Three leg tubes of a camera drone are held between two horizontal plates; you design the lower one. The tubes point outward from the vertical pan axis, 120 degrees apart. Clamps on each tube stand 48 and 81 mm from that axis, with M3 bolts 16.5 mm to either side of the tube. Three more M3 bolts, on a 43 mm circle midway between the tubes, hold a bearing housing. The plate must also keep that housing's lower bearing in, whose outer ring is 32 mm across, while a 23 mm shaft cap turns freely in the middle.

Electronic modules up to 48 x 26 mm are taped under each tube, between the bolts. The upper plate is 2.28 mm aluminium, its facing side 30 mm away. A hard landing lifts one tube with 70 N, 325 mm out, and may add 35 N of sideways drift there, 338 mm below the tube. Dry outdoor use, 200 off a year.

With a second plate 30 mm away, the landing moment reaches this one mainly as a pull in its own plane: 70 N x 325 mm / 32 mm is about 710 N. Across two bolt holes an arm keeps 36 mm of width, so 2 mm of sheet sees about 10 MPa. Drift bends the arm in its own plane with up to 13 N m, which adds about 18 MPa where it is 47 mm wide. Phenolic laminate carries that and is lighter than aluminium, and at this volume it is routed from sheet without a tool.

The outline has three arms, each 43 mm wide at its tip, which leaves 5 mm from the bolts' centres to the edge. They end 5.5 mm beyond the outer clamp bolts. I cut no windows in them, because the modules need the whole surface for their tape.

The centre hole is 28.5 mm. It overlaps the bearing's outer ring by 1.75 mm all round and so keeps it in, yet clears the turning cap by 2.75 mm.

The model, in build123d:

```python
"""Lower stage plate."""

import math
from build123d import *

PLATE = 2
M3_CLEAR = 3.4
POST_Y = 16.5
EDGE = POST_Y + 5  # half the width of a plate over a clamp
PAN_LIP = 28.5
PAN_PCD = 43
PAN_BOLTS = (0, 120, 240)
LEG_ANGLES = (30, 150, 270)
STAGE_CLAMPS = (48, 81)


def turned(point, angle):
    """A point turned about the origin."""
    c, s = math.cos(math.radians(angle)), math.sin(math.radians(angle))
    return (point[0] * c - point[1] * s, point[0] * s + point[1] * c)


def circle_of(pcd, angles=(45, 135, 225, 315)):
    return [turned((pcd / 2, 0), a) for a in angles]


def outline(corners, radius):
    """A polygon with round corners; a third number gives a corner a radius of its own."""
    if sum(a[0] * b[1] - b[0] * a[1] for a, b in zip(corners, corners[1:] + corners[:1])) < 0:
        corners = corners[::-1]
    with BuildSketch() as sketch:
        Polygon(*[c[:2] for c in corners], align=None)
        for x, y, *own in corners:
            if r := own[0] if own else radius:
                fillet(sketch.vertices().sort_by_distance((x, y, 0))[0], r)
    return sketch.sketch


def clamp_holes(stations, angle=0):
    return [turned((x, y), angle) for x in stations for y in (-POST_Y, POST_Y)]


STAGE_ARMS = [a - 90 for a in LEG_ANGLES]


def stage_sketch(centre, nose):
    tip, corners = STAGE_CLAMPS[1] + 5.5, []
    for a in (60, 180, 300):
        corners += [turned((tip, -EDGE), a), turned((tip, EDGE), a), turned((STAGE_CLAMPS[0] - 6, EDGE + 2), a)]
        corners += nose if a == 300 else []
        corners += [turned((STAGE_CLAMPS[0] - 6, -EDGE - 2), a + 120)]
    with BuildSketch() as sketch:
        add(outline(corners, 5))
        Circle(centre / 2, mode=Mode.SUBTRACT)
        with Locations(*circle_of(PAN_PCD, PAN_BOLTS), *[p for a in STAGE_ARMS for p in clamp_holes(STAGE_CLAMPS, a)]):
            Circle(M3_CLEAR / 2, mode=Mode.SUBTRACT)
    return sketch.sketch


with BuildPart() as plate:
    extrude(stage_sketch(PAN_LIP, []), PLATE)

result = plate.part
```
